- Joins a vehicle's front axle beam to the pivot boss below it; one on each face of the beam.
- Datum: the pivot axis, which runs fore and aft.
- Boss: 60 diameter, passing through this part.
- Beam: box section running crosswise, 60 high and 80 deep. Its underside is 37 above the axis, its faces 40 either side of the middle.
- Frame plates stand 65.5 from the middle on each side, and the beam rocks 1.1° between them.
- The frame pushes down on the boss with up to 12 kN, in a hard stop. The castor wheels trail 45 from the beam's middle, so one saddle can carry all of it.
- The floor is 170 below the axis; damp at times.
- 80 a year.

The boss hangs below the beam, so the load pulls this plate downward in tension. At the height of the axis, 56 mm of plate remains each side of the hole: 12,000 N over 1,120 mm² is only 11 MPa. Shape and welding decide the rest.

The top is 260 mm wide and overlaps the beam's side by 44 mm, which gives long welds and spreads the load along a thin-walled tube. The sides taper to 70 mm at the bottom, 48 below the axis, leaving about 18 mm of plate under the boss.

It is laser cut from 10 mm S355, which leaves 15.5 mm to the frame plates. The hole is 60.4, so the boss slides in for welding. Corners are rounded to 10 mm.

The part in CadQuery (millimetres):

```python
"""Saddle."""

import cadquery as cq

TUBE_W = 60
PLATE, THICK_PLATE = 10, 12
CASTOR_H = 195
ROCK_Z = 170
BEAM_Z = CASTOR_H + THICK_PLATE + TUBE_W / 2
BOSS_D = 60

top = BEAM_Z + 14 - ROCK_Z
saddle = (
    cq.Workplane("XY")
    .polyline([(-35, -48), (35, -48), (130, top - 40), (130, top), (-130, top), (-130, top - 40)])
    .close()
    .extrude(PLATE)
    .edges("|Z")
    .fillet(10)
    .faces(">Z")
    .workplane(origin=(0, 0, 0))
    .hole(BOSS_D + 0.4)
)

result = saddle
```
